This is the rear half of the housing of a belt-worn cord winch, and it carries the whole drive to the belt. Measured from the drum's axis and middle (z outward along the axis, y up), the belt's mount lies 27 mm behind, with M3 screws at z −32 and 8, y −19 and 23; the drive's 6 mm plate ends 21 mm behind, centred at z 12.5, with M3 threads in its edge at y −3 and 5; the front half meets it on the axis plane, with M3 screws at (z, y) = (−39, −18), (−39, 22) and (69.5, −12.5). Inside are a board 42 by 44 mm at z −33 and a 43 mm motor at z 38 to 64 that needs air, an 8 mm lead leaves the outer end at y 8, and a 35 mm plug enters from below; the cord pulls down with 150 N, 11 mm ahead of the axis, and 20 are needed a year.

The cord pulls 11 + 21 = 32 mm ahead of the face where the drive is held, so that face takes 150 × 0.032 = 4.8 N m. I give it a pad 17 mm tall and 24 long, and thicken the wall from 2 to 3.5 mm over 32 mm of length, so that the moment reaches the feet without flexing a thin skin.

At 20 a year a mould can't pay. Sintered PA12 also makes pad, posts and collar in one piece without draft. The section is an octagon, so the mounting screws fall on its slopes. Four feet 8 mm across rise there to the mounting plane, and their 4 mm insert holes leave 2 mm of wall.

A lip 1.5 mm high locates the front half. Eight slots of 6 by 2.4 mm let air to the motor.

CAD program (FreeCAD, mm):

```python
"""Right rear shell."""

import math
import FreeCAD as App
import Part
from FreeCAD import Vector

SHELL_IN, SHELL_OUT = -48, 84
SHELL_D, SHELL_H, SHELL_RISE, SHELL_FACET, WALL = 54, 60, 2, 14, 2
NOSE_R, BARREL_R, BARREL_FROM, BARREL_BLEND, END_EDGE = 6, 17, 30, 12, 5
LIP_H, PRINT_GAP = 1.5, 0.2
VENT_Z, VENT_L, VENT_W, VENT_ANGLES = 55, 6, 2.4, [*range(16, 83, 11), *range(98, 132, 11), *range(205, 240, 11)]
HUMP_R, HUMP_H = 28, 3
COLLAR_L, COLLAR_D, COLLAR_DROP = 58, 48, 33
MOUNT_HOLES = [(z, y) for z in (-32, 8) for y in (-19, 23)]  # each insert has a wall of 2 all round
CLOSE_HOLES = [(-39, -18), (-39, 22)]
END_SCREW = (69.5, -12.5)
BOSS_D = 8
FRAME_PAD_H, FRAME_PAD_L, BACKING_L, BACKING_T = 17, 24, 32, 3.5  # the drive's pad, and the thicker wall that carries it to the feet
LEAD_Y = 8
GROMMET_D = 11
SPOOL_HALF = 9.5
CASE_DROP = 20
BEARING_PLATE_T = 6
FRAME_HALF, FRAME_DROP, FRAME_HOLES = 21, 19.5, (-3, 5)
COVER_D = 35
M3_CLEAR = 3.4
M3_SINK = 6.72
M3_HEAD_ROOM = 6
INSERT_D = 4
INSERT_L = 4
PLATE_FACE = SPOOL_HALF + BEARING_PLATE_T
SHELL_HALF = SHELL_D / 2


def sin(degrees):
    return math.sin(math.radians(degrees))


def cos(degrees):
    return math.cos(math.radians(degrees))


def shell_section(inset, corner, z):
    """Outline at height z: a rectangle with cut corners, all rounded."""
    a, b, facet = SHELL_HALF - inset, SHELL_H / 2 - inset, SHELL_FACET - (2 - math.sqrt(2)) * inset
    points = [Vector(x, SHELL_RISE + y, z) for x, y in (
        (a, facet - b), (a, b - facet), (a - facet, b), (facet - a, b),
        (-a, b - facet), (-a, facet - b), (facet - a, -b), (a - facet, -b))]
    radius = corner - inset
    trim = radius * math.tan(math.radians(22.5))
    sagitta = radius / cos(22.5) - radius
    arcs = []
    for i, point in enumerate(points):
        back = (points[i - 1] - point).normalize()
        ahead = (points[(i + 1) % 8] - point).normalize()
        middle = (back + ahead).normalize()
        arcs.append((point + back * trim, point + middle * sagitta, point + ahead * trim))
    edges = []
    for i, arc in enumerate(arcs):
        edges.append(Part.Arc(*arc).toShape())
        edges.append(Part.LineSegment(arc[2], arcs[(i + 1) % 8][0]).toShape())
    return Part.Wire(edges)


def shell_body(inset):
    """The winch's skin, or what lies so far inside it: angular over spool and gears, round over the motor."""
    low, high, barrel_z = SHELL_IN + inset, SHELL_OUT - inset, BARREL_FROM + BARREL_BLEND
    nose = Part.Face(shell_section(inset, NOSE_R, low)).extrude(Vector(0, 0, BARREL_FROM - low))
    nose = nose.makeChamfer(END_EDGE - 0.6 * inset - 0.5, [e for e in nose.Edges if abs(e.CenterOfMass.z - low) < 0.01])
    blend = Part.makeLoft([shell_section(inset, NOSE_R, BARREL_FROM), shell_section(inset, BARREL_R, barrel_z)], True, True)
    barrel = Part.Face(shell_section(inset, BARREL_R, barrel_z)).extrude(Vector(0, 0, high - barrel_z))
    barrel = barrel.makeFillet(END_EDGE + 2 - inset, [e for e in barrel.Edges if abs(e.CenterOfMass.z - high) < 0.01])
    return nose.multiFuse([blend, barrel]).removeSplitter()


def across(x, radius, length, places):
    """Cylinders at places (z, y) that start at x and point toward +x."""
    return [Part.makeCylinder(radius, length, Vector(x, y, z), Vector(1, 0, 0)) for z, y in places]


def slot(length, width, centre, side):
    """Outline of a slot along z, with its width along side."""
    r = side * (width / 2)
    up = Vector(0, 0, (length - width) / 2)
    tip = Vector(0, 0, length / 2)
    return Part.Wire([
        Part.LineSegment(centre + r - up, centre + r + up).toShape(),
        Part.Arc(centre + r + up, centre + tip, centre - r + up).toShape(),
        Part.LineSegment(centre - r + up, centre - r - up).toShape(),
        Part.Arc(centre - r - up, centre - tip, centre + r - up).toShape(),
    ])


def shell_blank():
    """Both shells in one, with collar, vents and the lead's hole."""
    skin, room = shell_body(0), shell_body(WALL)
    hump = Part.makeSphere(HUMP_R, Vector(0, SHELL_RISE + SHELL_H / 2 + HUMP_H - HUMP_R, VENT_Z))
    hump = hump.common(Part.makeBox(2 * HUMP_R, HUMP_R, 2 * HUMP_R,
                                    Vector(-HUMP_R, SHELL_RISE + SHELL_H / 2 - 2 * WALL, VENT_Z - HUMP_R)))
    collar = Part.makeLoft([
        slot(COLLAR_L - shrink, COLLAR_D - shrink, Vector(0, -drop, 0), Vector(1, 0, 0))
        for drop, shrink in ((SHELL_H / 2 - SHELL_FACET, 0), (COLLAR_DROP, 5))
    ], True, True)
    collar = collar.makeFillet(1.5, [e for e in collar.Edges if abs(e.CenterOfMass.y + COLLAR_DROP) < 0.01])
    shell = skin.fuse(collar).fuse(hump).removeSplitter().cut(room)
    cover = Part.makeCylinder(COVER_D / 2 + PRINT_GAP, COLLAR_DROP, Vector(0, 0, -CASE_DROP), Vector(0, 0, -1))
    shell = shell.cut(cover.rotated(Vector(0, 0, 0), Vector(1, 0, 0), -90))
    for a in VENT_ANGLES:
        vent = Part.Face(slot(VENT_L, VENT_W, Vector(0, SHELL_RISE, VENT_Z), Vector(sin(a), cos(a), 0)))
        shell = shell.cut(vent.extrude(Vector(-cos(a), sin(a), 0) * SHELL_H))
    return shell.cut(Part.makeCylinder(GROMMET_D / 2, 2 * WALL, Vector(0, LEAD_Y, SHELL_OUT), Vector(0, 0, -1)))


def slab(start, end):
    """All that lies between two values of x."""
    return Part.makeBox(end - start, 3 * SHELL_H, 3 * SHELL_OUT, Vector(start, -1.5 * SHELL_H, -1.5 * SHELL_OUT))


def shell_lip(outer, height):
    return shell_body(outer).common(slab(-height, 0))


def shell_posts(skin):
    """The posts that the closing screws pass, and the ledge under the bearing plate."""
    posts = across(0, BOSS_D / 2, SHELL_HALF, [*CLOSE_HOLES, END_SCREW])
    posts.append(Part.makeBox(11, 8, 5, Vector(FRAME_HALF - 1 - 5.5, -FRAME_DROP - PRINT_GAP - 8, PLATE_FACE - 5)))
    return [post.common(skin) for post in posts]


BOSS_IN, SCREW_SEAT, FRAME_Z = FRAME_HALF + 0.3, 4, SPOOL_HALF + BEARING_PLATE_T / 2


def rear_shell():
    blank, skin, lip = shell_blank(), shell_body(WALL / 4), shell_lip(WALL / 2 + PRINT_GAP / 2, LIP_H)
    posts = shell_posts(skin)

    # feet outside the skin, with bosses that reach in to BOSS_IN
    inside = skin.common(slab(0, BOSS_IN))
    feet = [foot.cut(inside) for foot in across(SHELL_HALF - 11, BOSS_D / 2, 11, MOUNT_HOLES)]

    backing = Part.makeBox(BACKING_T, SHELL_H, BACKING_L,
                           Vector(SHELL_HALF - BACKING_T, SHELL_RISE - SHELL_H / 2, FRAME_Z - BACKING_L / 2))
    backing = backing.common(skin)

    pad = Part.makeBox(SHELL_HALF - FRAME_HALF - 1, FRAME_PAD_H, FRAME_PAD_L,
                       Vector(FRAME_HALF, sum(FRAME_HOLES) / 2 - FRAME_PAD_H / 2, FRAME_Z - FRAME_PAD_L / 2))
    pad = pad.makeFillet(BOSS_D / 2, [e for e in pad.Edges if e.BoundBox.XLength > 1])

    # one half of the blank, with the lip left standing past the middle
    shell = blank.cut(slab(-SHELL_H, 0).cut(lip))
    shell = shell.multiFuse([*posts, *feet, backing, pad]).removeSplitter()

    frame_places = [(FRAME_Z, y) for y in FRAME_HOLES]
    shell = shell.cut(across(SHELL_HALF - INSERT_L - 0.7, INSERT_D / 2, INSERT_L + 0.7, MOUNT_HOLES))
    shell = shell.cut(across(SHELL_HALF - 7, M3_CLEAR / 2, 7, frame_places))
    shell = shell.cut([Part.makeCone(M3_SINK / 2, 0, M3_SINK / 2, Vector(SHELL_HALF, y, z), Vector(-1, 0, 0))
                       for z, y in frame_places])
    shell = shell.cut(across(0, M3_CLEAR / 2, 2 * SCREW_SEAT, CLOSE_HOLES))
    shell = shell.cut(across(SCREW_SEAT, M3_HEAD_ROOM / 2, SHELL_HALF, CLOSE_HOLES))
    return shell.cut(across(0, INSERT_D / 2, INSERT_L + 1.5, [END_SCREW]))


part = rear_shell()

result = part.mirror(Vector(0, 0, 0), Vector(1, 0, 0))
Part.show(result)
```
